Behind this cover lie the mains terminals of an upright outlet strip. It closes 120 mm of the housing's front opening and carries the product's name plate.

- Housing, depths from its front face: opening 46.4 mm wide between lips 1.6 thick; groove behind them from 1.6 to 4.0 deep, 58.8 wide.
- It is slid in from the top after the cord has been wired, and butts on short blanks at both ends.
- Name plate: 42 × 83 mm, 0.5 thick, self-adhesive, corners of radius 2, centred 10 mm above the panel's middle. Its edge must not stand proud, where it could be picked off.
- The nearest wire is 9 mm behind the front face.
- Indoors, up to 45 °C; it must insulate and resist flame.
- 20,000 a year.

The panel insulates, slides and shows, so it is moulded in PC-ABS V0.

It is held by its edges alone. Flanges 50 mm wide and 2 thick run in the 2.4 mm grooves behind the lips, with 45 degree lead-ins at their ends. The face between the lips is 45.8 wide. No screw is needed over the terminals, and the panel cannot be taken out from the front.

The name plate lies in a recess 42.6 × 83.6 mm and 0.6 deep. That gives 0.3 mm all round for placing it by hand, and sinks its face 0.1 below the panel. The wall is 3 mm thick, so 2.4 remains under the recess.

A rim 1.8 mm wide runs round the back to the full depth of 3.8 mm. It stiffens the long face and stays more than 5 mm from the nearest wire.

The model, in CadQuery:

```python
"""Blank panel."""

import math

import cadquery as cq

DRAFT, ROOT_R = 0.5, 0.5
WALL, MOUTH, PLAY = 1.6, 46.4, 0.2
FILM_R = 2
FACE_W, FACE_T = MOUTH - 0.6, 2
FLANGE_W = 50
FLANGE_T = 2
PLATE_RIM = 1.8
PANEL_T = 3
STEP = WALL + PLAY
PANEL_L = 120
NAME_W = 42
NAME_L = 83
NAME_Y = 10
NAME_SINK = 0.6


def level(z):
    return cq.Workplane("XY", origin=(0, 0, z))


def plate(length, wall=FACE_T):
    """A face between the body's lips, with a flange in the groove on each side."""
    outline = cq.Sketch().rect(FLANGE_W, length).vertices().fillet(1)
    part = level(-STEP - FLANGE_T).placeSketch(outline).extrude(STEP + FLANGE_T, taper=2 * DRAFT)

    side = (
        level(-STEP)
        .center((FACE_W + FLANGE_W) / 2, 0)
        .box(FLANGE_W, length, STEP, centered=(True, True, False))
    )
    lead_in = (  # the flanges' lead-in
        cq.Workplane("YZ", origin=(FACE_W / 2, 0, -STEP))
        .pushPoints([(-length / 2, 0), (length / 2, 0)])
        .polygon(4, math.sqrt(2))
        .extrude(FLANGE_W)
    )
    for tool in (side, lead_in):
        part = part.cut(tool).cut(tool.mirror("YZ"))
    part = part.faces(">Z").edges().chamfer(0.5)

    hollow = (
        level(-wall)
        .rect(FACE_W - 2 * PLATE_RIM, length - 2 * PLATE_RIM)
        .extrude(-STEP - FLANGE_T)
        .edges("|Z")
        .fillet(1)
        .faces(">Z")
        .edges()
        .fillet(ROOT_R)
    )
    return part.cut(hollow)


name = (
    cq.Workplane("XY")
    .center(0, NAME_Y)
    .rect(NAME_W + 0.6, NAME_L + 0.6)
    .extrude(-NAME_SINK)
    .edges("|Z")
    .fillet(FILM_R + 0.3)
)
panel = plate(PANEL_L, PANEL_T).cut(name)

result = panel
```
